At the drive end of a belt conveyor, this part carries one end of the head roller on the end of a side rail 22.5 mm wide and 45 mm high. The rail ends 24 mm behind the roller's axis, with two studs 7.9 mm across standing 10 mm out of it, 11 mm above and below the axis and midway across its width. The ball bearing is 24 mm outside, 12 mm inside and 6 mm wide, starts 0.8 mm outboard of the rail's inner face, and must be free to shift lengthwise; on one side the 12 mm shaft runs on through to a pulley. The belts pull with up to 500 N, mostly toward the rail, and 40 are made a year.

The belts press the block against the rail, so the joint only has to place it. I mill it from 6061, as wide and as high as the rail, with a half-round nose of 45 about the axis.

The bearing seat is 24.02 and 7.2 deep from the inner face. The outer ring slides in it and stops 0.4 short of the shoulder, so the roller is never squeezed between its two blocks. An 18 mm bore lets the shaft through. The seat's pressure is low: 500 / (24 x 6) = 3.5 MPa.

One stud enters a round 8 mm hole, which sets the height. The other enters a slot 8 by 8.8, which stops rotation but forgives an error in the studs' spacing. Both are 10.5 deep and end 13.5 from the axis, outside the seat's radius of 12. An M4 set screw from the outer side locks each stud.

CAD program (CadQuery, mm):

```python
"""Head bearing block. From the roller's axis."""

import cadquery as cq

BOTH = (-1, 1)
LEAD_IN = 0.4
SIDE_RAIL, SIDE_SLOT_Z = (22.5, 45), 11
HEAD_BLOCK_L = 24
STUD_D = 8
STUD_L = 10
STUD_GRUB = 5
STUD_PLAY = 0.8
BEARING = (12, 24, 6)
FLOATING_SEAT = 24.02  # the head roller's outer rings stand still and slide in G7 seats, 0.4 clear of each shoulder


def stud_seats(body, x):
    """A hole and a slot for the rail's studs in the face at x, and a set screw into each from the outer (+y) side."""
    depth = STUD_L + 0.5
    hole = cq.Workplane("YZ", origin=(x, 0, SIDE_SLOT_Z)).circle(STUD_D / 2).extrude(depth)
    profile = cq.Sketch().rect(STUD_D, STUD_D + STUD_PLAY).vertices().fillet(3.5)
    slot = cq.Workplane("YZ", origin=(x, 0, -SIDE_SLOT_Z)).placeSketch(profile).extrude(depth)
    screws = (
        cq.Workplane("XZ", origin=(0, SIDE_RAIL[0] / 2, 0))
        .pushPoints([(x + STUD_GRUB, s * SIDE_SLOT_Z) for s in BOTH])
        .circle(4 / 2)
        .extrude(SIDE_RAIL[0] / 2)
    )
    return body.cut(hole).cut(slot).cut(screws)


width, height = SIDE_RAIL
end = (
    cq.Workplane("XZ")
    .moveTo(0, -height / 2)
    .threePointArc((height / 2, 0), (0, height / 2))
    .lineTo(-HEAD_BLOCK_L, height / 2)
    .lineTo(-HEAD_BLOCK_L, -height / 2)
    .close()
    .extrude(width / 2, both=True)
)
bore = cq.Workplane("XZ", origin=(0, width / 2, 0)).circle(18 / 2).extrude(width)
seat = (
    cq.Workplane("XZ", origin=(0, -width / 2, 0))
    .circle(FLOATING_SEAT / 2)
    .extrude(-(BEARING[2] + 1.2))
)
end = end.cut(bore).cut(seat)
end = end.faces("<Y").edges(cq.selectors.RadiusNthSelector(0)).chamfer(LEAD_IN)
end = stud_seats(end, -HEAD_BLOCK_L)

result = end
```
